This is the floor of a battery pack: it carries the cells and bolts the pack to the craft. We build six packs a year.

Measure from the pack's front face, on its centre line.
- Four modules, 110 mm long, 148 mm wide and 8.9 kg each, centred at 153, 267, 381 and 495 mm. Each has two M6 threads underneath, 55 mm either side.
- Three frame tubes with M8 nuts at 40, 350 and 550 mm, 89 mm either side.
- End walls 10 mm thick, outer faces at 0 and 585 mm, each with two 3.5 mm screws from below, 50 mm either side.
- Two lifting straps, 40 mm wide, at 100 and 465 mm, passing under the base and up outside the case, which is 154.4 mm wide.
- An M5 press-in earth stud on each side, at 188 mm, 89 mm either side.

Cooling air enters from below and rises between the modules. Hard landings triple the load.

Everything here is a hole in a flat sheet, so laser cutting does all but the rounding of the strap slots' edges, with no bends. I take 5052-H32, 3 mm thick and 202 mm wide, which puts the M8 bolts' centres 12 mm from the edge.

Air comes through pairs of slots, 8 × 40 mm, under the three gaps between modules and under the front bay. The straps pass through slots 5 mm wide just outside the case, so they cannot slide off. When the pack is lifted, its weight pulls the webbing round the slots' lower edges, which come off the laser sharp enough to cut it. So the lower edges of all four strap slots are rounded to a radius of 1.5 mm, the webbing's thickness.

The weak section is at the first gap, 210 mm from the front, where the slots leave 122 mm. Two modules between tubes 310 mm apart bend it by 8.4 N m, taking the sheet as simply supported. That is 8,400 / (122 × 3² / 6) = 46 MPa at rest and 138 MPa in a hard landing, below the sheet's yield of about 190 MPa.

CAD program (CadQuery, mm):

```python
"""Pack base."""

import cadquery as cq

SIDES = (-1, 1)  # left and right, or front and rear
CLEAR = {3: 3.4, 4: 4.5, 5: 5.5, 6: 6.6, 8: 9, 10: 11}  # ISO 273 clearance holes
PACK_W = 152
PACK_BASE = (202, 3)
COVER_T = 1.2
PACK_FEET_X = (40, 350, 550)
PACK_FEET_Y = 89
PANEL_T = 10
PARTITION_X = 95
PARTITION_T = 3
MODULE = (110, 148, 240)
MODULES = 4
MODULE_FOOT_Y = 55
VENT = (40, 8)
VENT_Y = 35
EARTH_X = 188
MODULE_PITCH, PLENUM = MODULE[0] + 4, 25  # air rises between the modules, which have room to swell
MODULE_X = [PARTITION_X + PARTITION_T + MODULE[0] / 2 + k * MODULE_PITCH for k in range(MODULES)]
PACK_L = MODULE_X[-1] + MODULE[0] / 2 + PLENUM + PANEL_T
SLING = (40, 1.5)
SLING_X = (100, 465)
SLING_SLOT = 5
CONTACTOR_H = 58
BAR_X = PANEL_T + CONTACTOR_H
COVER_SCREW_Y = 50
COVER_HOLE = 4

PACK_FEET = [(x, s * PACK_FEET_Y) for x in PACK_FEET_X for s in SIDES]
WALL_X = (PANEL_T / 2, PACK_L - PANEL_T / 2)
MODULE_FEET = [(x, s * MODULE_FOOT_Y) for x in MODULE_X for s in SIDES]


def make_pack_base():
    screws = [(x, s * COVER_SCREW_Y) for x in WALL_X for s in SIDES]
    studs = [(EARTH_X, s * PACK_FEET_Y) for s in SIDES]
    slings = [(x, s * (PACK_W / 2 + COVER_T + SLING_SLOT / 2)) for x in SLING_X for s in SIDES]
    vents = [(x, s * VENT_Y) for x in (BAR_X, *(x + MODULE_PITCH / 2 for x in MODULE_X[:-1])) for s in SIDES]
    base = (
        cq.Workplane("XY", origin=(0, 0, PACK_BASE[1]))
        .moveTo(PACK_L / 2 - 1, 0)
        .rect(PACK_L + 6, PACK_BASE[0])
        .extrude(-PACK_BASE[1])
        .edges("|Z")
        .fillet(8)
        .pushPoints(PACK_FEET)
        .hole(CLEAR[8])
        .pushPoints(MODULE_FEET)
        .hole(CLEAR[6])
        .pushPoints(screws)
        .hole(COVER_HOLE)
        .pushPoints(studs)
        .hole(5)
        .pushPoints(slings)
        .slot2D(SLING[0] + SLING_SLOT, SLING_SLOT)
        .cutBlind(-PACK_BASE[1])
        .pushPoints(vents)
        .slot2D(*VENT, angle=90)
        .cutBlind(-PACK_BASE[1])
    )
    strap_edges = (
        base.faces("<Z")
        .edges()
        .filter(lambda e: PACK_W / 2 < abs(e.Center().y) < PACK_FEET_Y - CLEAR[8] / 2)
    )
    return strap_edges.fillet(SLING[1])  # the loaded straps bend round these; left sharp, they would cut the webbing


result = make_pack_base()
```
